- Removable lid over the electronics of a field drone that stands in full sun and is hosed down daily.
- Datum: on the centreline in the rim's plane, 263 mm behind the rim's front edge; x sideways, y aft, z up and square to the plane. On the drone this plane rises aft by 2.5°.
- The rim presses on an 8 mm wide foam strip along (±41, -263), (±88, -240), (±288, -96), (±301, 132), (±282, 170), (±105, 240).
- Frame screws underneath reach z 24 at (±183, -73).
- A lamp is bonded underneath and shows through a window with corners (±20, -52) and (±39, -10).
- Two outer air covers hold the lid down. Each locates it by two round bosses, upright on the drone. They pass the skin at (±122, -72.8), 12.7 mm thick, and at (±170, 75.2), 12.8 mm thick.
- Warm air must leave under each air cover, through at least 40 cm², with room for a membrane stuck on from below.
- One per drone, 300 a year.

Sun and water point to ASA, and white keeps the electronics cooler. For 300 large, thin lids a year I choose vacuum forming over a raised tool, with the windows routed afterwards.

The lid is a 1 mm skin, domed in both directions, which sheds water and stiffens it. The dome's height comes from the frame screws. With 35 mm at the middle, the underside is still about 25 mm up at (±183, -73), just over 1 mm above the heads. The sides lean in by 30° and meet the dome in a 7 mm radius, so the sheet draws without thinning at a sharp edge.

Each vent is a four-sided window of about 50 cm², with plain skin round it for the membrane. The four locating holes are 13.3 mm, which leaves 0.3 mm round each front boss and 0.25 mm round each rear one. Left open, these gaps would let hose water that gets under the air covers run onto the electronics. So each hole gets a self-adhesive ring of closed-cell EPDM foam, 11 mm inside, 24 mm outside and 3 mm thick, stuck on top of the skin and centred on the hole. Even when a boss touches one side of its hole, the foam on the other side is still squeezed by at least 0.55 mm. The rings need 3 mm of height under the air covers.

The part in CadQuery (millimetres):

```python
"""Top cover."""

import math
import cadquery as cq

SIDES = (1, -1)
deck_skin = 1
cover_plan = [(41, -263, 80), (88, -240, 40), (288, -96, 24), (301, 132, 30), (282, 170, 22), (105, 240, 40)]
cover_z, cover_rake, cover_crown, crown_rx, crown_ry = 631, 2.5, 35, 2600, 1150
hatch_screws = [(122, -74), (170, 74)]
vent_plan, vent_r = [(128, -36), (178, -50), (214, 40), (160, 54)], 8
lamp_plan, lamp_r = [(-20, -52), (20, -52), (39, -10), (-39, -10)], 5


def cos(a):
    return math.cos(math.radians(a))


def tan(a):
    return math.tan(math.radians(a))


def whole(half):
    """A symmetric outline from its +x half."""
    return [*half, *[(-p[0], *p[1:]) for p in half[::-1]]]


def outline(points, z, inset=0, least=0.4):
    """A wire at height z round counterclockwise corners (x, y, radius), its sides moved in by inset. No radius shrinks below least."""
    corners = [cq.Vector(x, y, z) for x, y, _ in points]
    ways = [(b - a).normalized() for a, b in zip(corners, corners[1:] + corners[:1])]
    arcs = []
    for k, (corner, after) in enumerate(zip(corners, ways)):
        before = ways[k - 1]
        corner = corner + (after - before) * (inset / before.cross(after).z)
        r = max(points[k][2] - inset, least)
        half = math.acos(before.dot(after)) / 2
        start = corner - before * (r * math.tan(half))
        middle = corner + (after - before).normalized() * (r / math.cos(half) - r)
        end = corner + after * (r * math.tan(half))
        arcs.append((start, middle, end))
    edges = []
    for arc, following in zip(arcs, arcs[1:] + arcs[:1]):
        edges += [cq.Edge.makeThreePointArc(*arc), cq.Edge.makeLine(arc[2], following[0])]
    return cq.Wire.assembleEdges(edges)


def stack(points, *levels):
    """A drafted solid: the outline at each (height, inset)."""
    wires = [outline(points, z, inset) for z, inset in levels]
    return cq.Workplane(obj=cq.Solid.makeLoft(wires, True))


cover_place = cq.Location((0, 0, cover_z), (1, 0, 0), cover_rake)


def spot(place, *xyz):
    return (place * cq.Location(xyz)).toTuple()[0]


def crown(inset=0):
    """All that lies under the top cover's crown."""
    top, r, reach = cover_crown - inset, crown_ry - inset, 320
    low = top - reach * reach / (2 * r)
    axis_z = cover_crown - crown_rx
    return (
        cq.Workplane("YZ")
        .moveTo(-reach, low)
        .bezier([(0, 2 * top - low), (reach, low)], includeCurrent=True)
        .lineTo(reach, -80)
        .lineTo(-reach, -80)
        .close()
        .revolve(18, (0, axis_z), (1, axis_z))
        .rotate((0, 0, axis_z), (0, 1, axis_z), -9)
    )


def crown_z(x, y):
    return cover_crown - x * x / (2 * crown_rx) - y * y / (2 * crown_ry)


def cover_body(inset=0):
    lean = tan(30)
    return (
        stack(whole(cover_plan), (-8, inset / cos(30) - 8 * lean), (40, inset / cos(30) + 40 * lean))
        .intersect(crown(inset))
        .faces(">Z")
        .edges()
        .fillet(7 - inset)
    )


def window(points, r):
    return cq.Workplane("XY").polyline(points).close().extrude(50).edges("|Z").fillet(r)


def make_top_cover():
    """The lamp's window, and under each air cover a vent and the holes for the two bosses that locate the top cover. A foam ring on top of the skin seals each hole round its boss."""
    bosses = [
        spot(cover_place.inverse, s * x, y, spot(cover_place, x, y, crown_z(x, y))[2] - deck_skin / 2)
        for s in SIDES
        for x, y in hatch_screws
    ]
    boss_holes = cq.Workplane("XY").pushPoints([p[:2] for p in bosses]).circle(6.65).extrude(50)
    vent = window(vent_plan, vent_r)
    below = cq.Workplane("XY").box(800, 700, 50, centered=(True, True, False)).translate((0, 0, -50))
    return (
        cover_body()
        .cut(cover_body(deck_skin))
        .cut(below)
        .cut(window(lamp_plan, lamp_r))
        .cut(vent)
        .cut(vent.mirror("YZ"))
        .cut(boss_holes)
    )


result = make_top_cover()
```
